- Links a pulling yoke to two levers that throw a ball upward.
- Datum: the middle between the levers. Their inner faces are 30.1 mm to each side; each lever is 5.8 mm thick with a 4 mm hole. Fixed parts stand 0.4 mm outside them.
- The levers need this part to keep their distance. They are tied together elsewhere, and are put on from both sides.
- The yoke is 20 mm wide, in the middle. It has an upright slot, 6.15 mm wide, in which this part slides and rolls at every shot.
- Worst load: 650 N from the yoke, shared by the levers, if the ball's whole blow reaches it.
- 16 a year; indoors, lightly oiled.

Bending decides the material. Half the load, 325 N, acts at each lever's middle, 33 mm out; the yoke's half acts 5 mm out. The moment is 325 x 28 = 9,100 N mm. The slot allows a 6 mm rod, which then sees 9,100 / 21.2 = 430 MPa. Mild steel would stay bent. 42CrMo4 hardened to 45 HRC has ample reserve, and its hard surface resists wear in the slot.

The 6 mm body is 60.2 mm long, so its shoulders set the levers' distance with no spacers. The ends are turned down to 3.92 mm, which leaves 0.08 mm of play for assembly. They are 5.5 mm long in 5.8 mm levers, so they stay inside and cannot touch the parts beyond. Each end has a small lead-in.

The rod is turned, hardened, and then ground on its ends, where hardening would spoil the fit.

The part in CadQuery (millimetres):

```python
"""Cross rod."""

import cadquery as cq

LEAD_IN = 0.3
LEVER_X = 30.1
CHIP_ROD_D, CHIP_ROD_SEAT, CHIP_ROD_PLAY, CHIP_ROD_END = 6, 4, 0.08, 5.5  # its shoulders space the levers

ROD_END_D = CHIP_ROD_SEAT - CHIP_ROD_PLAY

rod = (
    cq.Workplane("XY")
    .circle(ROD_END_D / 2)
    .extrude(LEVER_X + CHIP_ROD_END, both=True)
    .faces("<Z or >Z")
    .chamfer(LEAD_IN)
    .union(cq.Workplane("XY").circle(CHIP_ROD_D / 2).extrude(LEVER_X, both=True))
)

result = rod
```
